- Body of a hand-operated coolant coupling. Positions run rearward from the mouth face, in mm.
- Insert: nose 7.9, collar 9.5; tip stops at 14.4.
- Latch plate: 14.1 × 4.2, centred at 3.6, slides 1.9 across the axis. Two hooks, 5.4 either side, reach back to 6.3 and catch 3 below the axis on faces rising 20° rearward. Its spring, 4.3 across, stands at 9.4, 6.3 above the axis.
- Valve sleeve: 8.0, with an 8.8 collar stopping at 15.8; an 8.7 spring follows.
- Seals: 7.65 × 1.78 rings at 10.25 and 13.15; a 10.5 × 1 ring at 28.
- Rear cup: bore 12.5 from 26.5, M12 × 0.5 from 29.6, floor at 33.8. Marker ring ahead: bore 12.3, outside 14.3, from 24.6.
- Loads: latch pushes 142 N toward the mouth, 4.3 below the axis; 13.8 bar, proof 36.
- Water-glycol, −17 to 115 °C; 50,000 a year.

The latch slot cuts right through the barrel, so the rim hangs on two side bridges. With a 16 mm barrel they are 0.8 mm thick at the thinnest and 3.8 mm² each: 142 / 7.5 = 19 MPa of tension, plus about 115 MPa of bending at their edges, which half-hard brass bears.

I turn the piece from C360 bar and plate it. The 8.1 mm seal bore and its 11 mm grooves are cut from the mouth in one chucking. On a 7.9 mm nose the grooves leave 1.55 mm for a 1.78 mm ring, a squeeze of 13%. 

Behind the shoulder the bore opens to 9 mm for collar and spring. The latch spring's seat stops 0.8 mm above the front seal groove. The hook pockets are sunk from below, tilted by 20 degrees to give the ledges their rake.

On the spigot, a narrow wall keeps the O-ring off the thread. Under that ring 0.95 mm of brass remains; at 36 bar it sees 3.6 × 9 / 1.9 = 17 MPa.

The part in FreeCAD (millimetres):

```python
"""Housing."""

import FreeCAD as App
import Part
from FreeCAD import Vector
from math import copysign, radians, sin, tan

BARREL_D, BARREL_END, RIM_R = 16.0, 14.4, 1.0
WAIST_D, WAIST_START, WAIST_END, FLARE_END = 12.7, 16.9, 21.7, 23.6
CUP_D, RING_Y = 14.3, 24.6
MOUTH_D, MOUTH_CHAMFER = 9.6, 0.25
MOUTH_END, SEAL_BORE_D, LEAD_ANGLE = 6.6, 8.1, 20  # the cone that leads an insert's nose in
SHOULDER_Y, SPRING_BORE_D = 15.8, 9.0
GROOVE_D, GROOVE_W, GROOVE_YS = 11.0, 2.1, (9.2, 12.1)  # for X-rings AS568-011
SPIGOT_D, SPIGOT_END = 12.4, 33.8
THREAD_D = 12.0
GLAND_D, GLAND_Y, GLAND_W = 10.9, 27.3, 1.4  # for an O-ring 10.5 x 1
FENCE_D, FENCE_W = 12.2, 0.4  # the wall between that ring and the thread
SLOT_Y, SLOT_W, SLOT_L = 3.6, 4.4, 14.4
SEAT_Y, SEAT_D, SEAT_Z = 9.4, 4.5, 6.3  # the latch spring's seat
POCKET_X, POCKET_Y, POCKET_D, LEDGE_Z = 5.5, 5.6, 2.5, -3.0  # ledges for the latch's hooks
RAKE = 20  # ledges and hooks rise toward the rear, so that the hooks draw in as the latch strikes them
EDGE, SEAL_EDGE = 0.2, 0.1
LEAD_RUN = 1 / (2 * tan(radians(LEAD_ANGLE)))  # a lead-in's length for each mm of diameter
SEAL_BORE_Y = MOUTH_END + (MOUTH_D - SEAL_BORE_D) * LEAD_RUN
FENCE_END = GLAND_Y + GLAND_W + FENCE_W
LEDGE = App.Placement(Vector(0, POCKET_Y, LEDGE_Z), App.Rotation(Vector(1, 0, 0), RAKE))


def seal_groove(front_d, floor_d, rear_d, y, width):
    """The outline of a groove in a bore or a shaft, with both edges broken."""
    step = copysign(2 * SEAL_EDGE, floor_d - front_d)
    return [(front_d, y - SEAL_EDGE), (front_d + step, y), (floor_d, y), (floor_d, y + width), (rear_d + step, y + width),
            (rear_d, y + width + SEAL_EDGE)]


HOUSING_OUTSIDE = [
    (BARREL_D, 0, RIM_R), (BARREL_D, BARREL_END, 3.5), (WAIST_D, WAIST_START, 2.5), (WAIST_D, WAIST_END, 4),
    (CUP_D, FLARE_END, 2), (CUP_D, RING_Y, EDGE), (SPIGOT_D, RING_Y), (SPIGOT_D, GLAND_Y), (FENCE_D, GLAND_Y + GLAND_W / 2),
    (FENCE_D, FENCE_END), (THREAD_D, FENCE_END + EDGE), (THREAD_D, SPIGOT_END - 0.35), (THREAD_D - 0.7, SPIGOT_END)]
MOUTH = [(MOUTH_D + 2 * MOUTH_CHAMFER, 0), (MOUTH_D, MOUTH_CHAMFER), (MOUTH_D, MOUTH_END), (SEAL_BORE_D, SEAL_BORE_Y)]
SPRING_BORE = [
    (SEAL_BORE_D, SHOULDER_Y - EDGE), (SEAL_BORE_D + 2 * SEAL_EDGE, SHOULDER_Y), (SPRING_BORE_D, SHOULDER_Y),
    (SPRING_BORE_D, SPIGOT_END - EDGE), (SPRING_BORE_D + EDGE, SPIGOT_END)]
BORE_GROOVES = [seal_groove(SEAL_BORE_D, GROOVE_D, SEAL_BORE_D, y, GROOVE_W) for y in GROOVE_YS]
GLAND = seal_groove(SPIGOT_D, GLAND_D, FENCE_D, GLAND_Y, GLAND_W)


def turned(*corners):
    """The half section through these corners, revolved about Y."""
    points = [Vector(d / 2, y, 0) for d, y, *_ in corners]
    edges = []
    end = points[-1]  # the last corner is always sharp
    for i, (_, _, *radius) in enumerate(corners):
        point = points[i]
        if radius:
            r = radius[0]
            back = (points[i - 1] - point).normalize()
            ahead = (points[(i + 1) % len(points)] - point).normalize()
            half_angle = back.getAngle(ahead) / 2
            setback = r / tan(half_angle)
            arc_start = point + back * setback
            arc_middle = point + (back + ahead).normalize() * (r / sin(half_angle) - r)
            arc_end = point + ahead * setback
            edges.append(Part.makeLine(end, arc_start))
            edges.append(Part.Arc(arc_start, arc_middle, arc_end).toShape())
            end = arc_end
        else:
            edges.append(Part.makeLine(end, point))
            end = point
    section = Part.Face(Part.Wire(edges))
    return section.revolve(Vector(0, 0, 0), Vector(0, 1, 0), 360)


housing = turned(*HOUSING_OUTSIDE, *reversed(MOUTH + SPRING_BORE))
for groove in (*BORE_GROOVES, [(CUP_D, GLAND[0][1]), *GLAND, (CUP_D, GLAND[-1][1])]):
    housing = housing.cut(turned(*groove))

slot_x = (SLOT_L - SLOT_W) / 2
slot_front, slot_rear = SLOT_Y - SLOT_W / 2, SLOT_Y + SLOT_W / 2
slot_outline = Part.Wire([
    Part.makeLine(Vector(-slot_x, slot_front, -BARREL_D), Vector(slot_x, slot_front, -BARREL_D)),
    Part.Arc(
        Vector(slot_x, slot_front, -BARREL_D),
        Vector(SLOT_L / 2, SLOT_Y, -BARREL_D),
        Vector(slot_x, slot_rear, -BARREL_D),
    ).toShape(),
    Part.makeLine(Vector(slot_x, slot_rear, -BARREL_D), Vector(-slot_x, slot_rear, -BARREL_D)),
    Part.Arc(
        Vector(-slot_x, slot_rear, -BARREL_D),
        Vector(-SLOT_L / 2, SLOT_Y, -BARREL_D),
        Vector(-slot_x, slot_front, -BARREL_D),
    ).toShape(),
])
latch_slot = Part.Face(slot_outline).extrude(Vector(0, 0, 2 * BARREL_D))
spring_seat = Part.makeCylinder(SEAT_D / 2, BARREL_D, Vector(0, SEAT_Y, SEAT_Z))
hook_pockets = [
    Part.makeCylinder(
        POCKET_D / 2, BARREL_D, LEDGE.multVec(Vector(x, 0, 0)), LEDGE.Rotation.multVec(Vector(0, 0, -1)))
    for x in (POCKET_X, -POCKET_X)
]

result = housing.cut(latch_slot).cut(spring_seat)
for pocket in hook_pockets:
    result = result.cut(pocket)
result = result.removeSplitter()
Part.show(result)
```
